A plasma asher's matching network needs about 2.3 µH in series between its two variable capacitors, to cancel the capacitance of the shelves at 13.56 MHz. The coil is soldered to two lugs that lie at one height, 16 mm above the underside of a grounded tray; they are 110 mm apart along the tray and stand 38 mm to either side of its centreline, and each has a seat of 2 mm radius for the wire. Between the capacitors there is room 62 mm wide, the lid's inside is 74.5 mm above the tray's underside, the current reaches 14 A in a fan's air stream, and 150 coils are made a year.

Fourteen turns of 42 mm mean diameter over 110 mm give 42² x 14² / (25.4 x (18 x 42 + 40 x 110)) = 2.6 µH in free air. The metal box round the coil lowers this to an estimated 2.3 µH, still to be measured.

The wire is 4 mm copper, which fits the lugs' seats. Current runs only in its outer 0.02 mm, so 1.9 m of it has about 0.15 ohm and turns 14² x 0.15 = 29 W into heat. Crowding of current between the turns adds to that. Wire of 2 mm would double the loss. The silver plating is 20 µm thick, so most of the current runs in it.

With whole turns, both tails leave at the same height, in opposite directions and 110 mm apart. They run straight to the lugs and 4 mm past them, without another bend. The coil's 46 mm outside leaves 8 mm to each capacitor.

CAD program (CadQuery, mm):

```python
"""Coil, about its own axis. Z runs along the tray and +X points down to its floor; the origin is the coil's middle, 37 above the tray's underside."""

import cadquery as cq

BAR_X = 62
CAP_L = 100
CAP_ROD = (24, -22)
CAP_LUG = 5
COIL_D, COIL_WIRE, COIL_TURNS = 42, 4, 14
COIL_TAIL, COIL_OVERHANG = BAR_X - CAP_ROD[0], 4  # to the capacitors' lugs, and past them
COIL_PITCH = (CAP_L + 2 * CAP_LUG) / COIL_TURNS


def section(z):
    return cq.Workplane("XZ").center(COIL_D / 2, z).circle(COIL_WIRE / 2)


levels = [(k - COIL_TURNS / 2) * COIL_PITCH for k in range(COIL_TURNS + 1)]

coil = section(levels[0]).extrude(COIL_TAIL + COIL_OVERHANG)
for z in levels[:-1]:
    turn = cq.Wire.makeHelix(COIL_PITCH, COIL_PITCH, COIL_D / 2, center=cq.Vector(0, 0, z))
    coil = coil.union(section(z).sweep(turn, isFrenet=True))
coil = coil.union(section(levels[-1]).extrude(-(COIL_TAIL + COIL_OVERHANG)))

result = coil
```
